Under a router's beam, an arm on the carriage carries two rubber buffers and two limit switches, and must survive the drive's 8 kN against a fixed stop. Depths run back from the carriage's rear face, widths from the arm's middle and heights from its mid-plane: the carriage has M6 clearance holes at widths ±26, height 0. The buffers, 15 mm across and 10 mm high with M4 studs, meet stops at depth 74.5, width ±22; the stops fill depths 62 to 87, and nearer the carriage 40 mm to each side is free. The switches, 28 x 12 x 8 mm with M3 holes at depths 28 and 38, lie lengthwise at depth 37, widths ±12, their faces at height 7 and their leads toward the carriage; targets pass at height 8.5. Chips fall here; 300 a year.

The stop's 8 kN at 74.5 mm makes 596 N m at the root. The root is therefore 64 mm wide, and the outer screw, 58 mm from the tipping edge, takes 10.3 kN. That calls for class 12.9 screws in threads 16 mm deep.

Behind depth 58 the arm narrows to a 24 mm nose, because at full travel the stops stand where a full-width arm would be. The nose is 14 mm thick, and bending reaches 8,000 × 16.5 / 1,344 = 98 MPa, about a third of the yield of 6061-T6. The inner corners have 6.5 mm radii.

A pocket 8 mm deep and 40 mm wide sinks the switches flush with the top, so the targets clear them by 1.5 mm. It is open toward the carriage for the leads, and its 6 mm floor takes the M3 threads. The nose has an M4 thread on each side for the buffers. The arm is milled from 20 mm plate and anodised.

The model, in CadQuery:

```python
"""Striker arm. The carriage's rear face is at x = -2, so a depth is x + 2; y is the width and z the height."""

import cadquery as cq

PITCH = {4: 0.7, 6: 1}
TAP_DRILL = {4: 3.3, 6: 5}
DEPTH = dict(arm=16, buffer=7)  # of blind threads


def both(size, about=0):
    return about - size, about + size


TOP_SLOTS = [(14.5, 12), (72.5, 10.5)]
CARRIAGE_X = (-27, -2)
ARM_T, ARM_W, ARM_KNEE_X, ARM_NOSE_W, ARM_END_X, ARM_POCKET = 14, 64, 56, 24, 85, (38, 52)
ARM_SCREWS = both(26)
SWITCH_SIZE = (28, 12, 8)
SWITCH_HOLES = (-9, 1)
X_SWITCHES = [(35, y) for y in both(12)]
STOP_X = TOP_SLOTS[1][0]


def tapped(body, face, spots, size, depth):
    """A blind thread, drilled three pitches deeper."""
    return (
        body.copyWorkplane(face)
        .pushPoints(spots)
        .cboreHole(TAP_DRILL[size], size, depth, depth + 3 * PITCH[size])
    )


def block(x0, x1, width, z0, height, radius):
    """A block from x0 to x1, with its upright edges at x1 rounded."""
    return (
        cq.Workplane("XY", origin=(x0, 0, z0))
        .box(x1 - x0, width, height, centered=(False, True, False))
        .edges("|Z and >X")
        .fillet(radius)
    )


X_SWITCH_SCREWS = [(x + u, y) for x, y in X_SWITCHES for u in SWITCH_HOLES]

plate = block(CARRIAGE_X[1], ARM_KNEE_X, ARM_W, -ARM_T / 2, ARM_T, 4)
nose = block(CARRIAGE_X[1], ARM_END_X, ARM_NOSE_W, -ARM_T / 2, ARM_T, 2)
pocket = block(CARRIAGE_X[1] - 10, ARM_POCKET[1], ARM_POCKET[0] + 2, ARM_T / 2 - SWITCH_SIZE[2], SWITCH_SIZE[2], 4.5)

knee = cq.selectors.BoxSelector(
    (ARM_KNEE_X - 1, -ARM_NOSE_W / 2 - 1, -1),
    (ARM_KNEE_X + 1, ARM_NOSE_W / 2 + 1, 1),
)
arm = plate.union(nose).edges("|Z").edges(knee).fillet(6.5).cut(pocket)

arm = (
    arm.copyWorkplane(cq.Workplane("XY", origin=(0, 0, ARM_T / 2)))
    .pushPoints(X_SWITCH_SCREWS)
    .hole(3, ARM_T)
)

rear = cq.Workplane("ZY", origin=(CARRIAGE_X[1], 0, 0))
arm = tapped(arm, rear, [(0, y) for y in ARM_SCREWS], 6, DEPTH["arm"])

right = cq.Workplane("XZ", origin=(0, -ARM_NOSE_W / 2, 0))
left = cq.Workplane("ZX", origin=(0, ARM_NOSE_W / 2, 0))
arm = tapped(arm, right, [(STOP_X, 0)], 4, DEPTH["buffer"])
arm = tapped(arm, left, [(0, STOP_X)], 4, DEPTH["buffer"])

result = arm
```
